Design the seat for a 1.5 kW foot motor of 15.5 kg that drives a belt upward; ten a year. Measure x from the middle of the supporting beam and y from the machine's middle along that beam. The beam is 60 mm wide, with two slots for M6 nuts in its top at x = ±15. The motor stands beside it on four M8 studs at x = 46 and 186, y = 221 and 346. The studs are locked in the seat by a nut above and below, and set the motor's height. Two corner brackets stand on the beam from y = 350 outward. The belt pulls up with about 400 N at x = 116, y = 423, and the motor must not tilt noticeably.

The motor hangs out to one side of its beam, so the seat is a short, stiff cantilever. I cut it by laser from 12 mm 6061 plate and drill the holes in a jig, so that the stud pattern is true.

Four M6 screws hold it, at x = ±15 and y = 220 and 332. The belt pulls at y = 423, beyond them all, so up to 400 × 203 / 112 = 725 N falls on the outer two, while the plate's inner end is pressed down. This tries to lift the plate about its far edge at x = -30: 725 × 146 / 45 = 2,350 N on the screw at x = 15, y = 332. That is 117 MPa in an M6 screw, which it bears easily. The lips of the aluminium slot are weaker than the screw, so check before building that the beam's maker allows 2,350 N on one nut.

A window of 110 × 80 mm between the feet saves 0.28 kg. Beside it 75 mm of plate is left, 36.5 mm of it on the outer side. That strip is loaded most: the far outer stud pulls with 200 × 202 / 125 = 323 N, and 323 N × 125 mm makes 46 MPa there. 6061-T6 yields at about 240 MPa.

Over the beam the plate stops at y = 349, 1 mm short of the corner brackets. Beyond the beam it runs on to 360 to surround the outer studs.

The part in CadQuery (millimetres):

```python
"""Motor plate."""

import cadquery as cq

SIDES = (-1, 1)
CLEAR = {3: 3.4, 4: 4.5, 5: 5.5, 6: 6.6, 8: 9, 10: 11}
CELL = 30
HALF = CELL / 2
PLATE_R = 3
DRUM_X = 116
MOTOR = dict(high=90, across=140, along=125, first=56, foot=11, shaft=50, d=174, long=283, top=134, box=98)  # IEC 90L B3
MOTOR_Y = 402
MOTOR_FEET = [(DRUM_X + s * MOTOR["across"] / 2, MOTOR_Y - MOTOR["first"] - k * MOTOR["along"]) for s in SIDES for k in (0, 1)]
MOTOR_PLATE = [(-CELL, 205), (200, 205), (200, 360), (32, 360), (32, 349), (-CELL, 349)]
MOTOR_PLATE_T, MOTOR_PLATE_SCREWS, MOTOR_PLATE_WINDOW = 12, (220, 332), (110, 80)

MOTOR_PLATE_BOLTS = [(x, y) for x in (-HALF, HALF) for y in MOTOR_PLATE_SCREWS]

window = (
    cq.Workplane("XY")
    .center(DRUM_X, MOTOR_Y - MOTOR["first"] - MOTOR["along"] / 2)
    .rect(*MOTOR_PLATE_WINDOW)
    .extrude(MOTOR_PLATE_T)
    .edges("|Z")
    .fillet(15)
)

plate = (
    cq.Workplane("XY")
    .polyline(MOTOR_PLATE)
    .close()
    .extrude(MOTOR_PLATE_T)
    .edges("|Z")
    .fillet(PLATE_R)
    .cut(window)
    .faces(">Z")
    .workplane(origin=(0, 0, 0))
    .pushPoints(MOTOR_FEET)
    .hole(CLEAR[8])
    .faces(">Z")
    .workplane(origin=(0, 0, 0))
    .pushPoints(MOTOR_PLATE_BOLTS)
    .hole(CLEAR[6])
)

result = plate
```
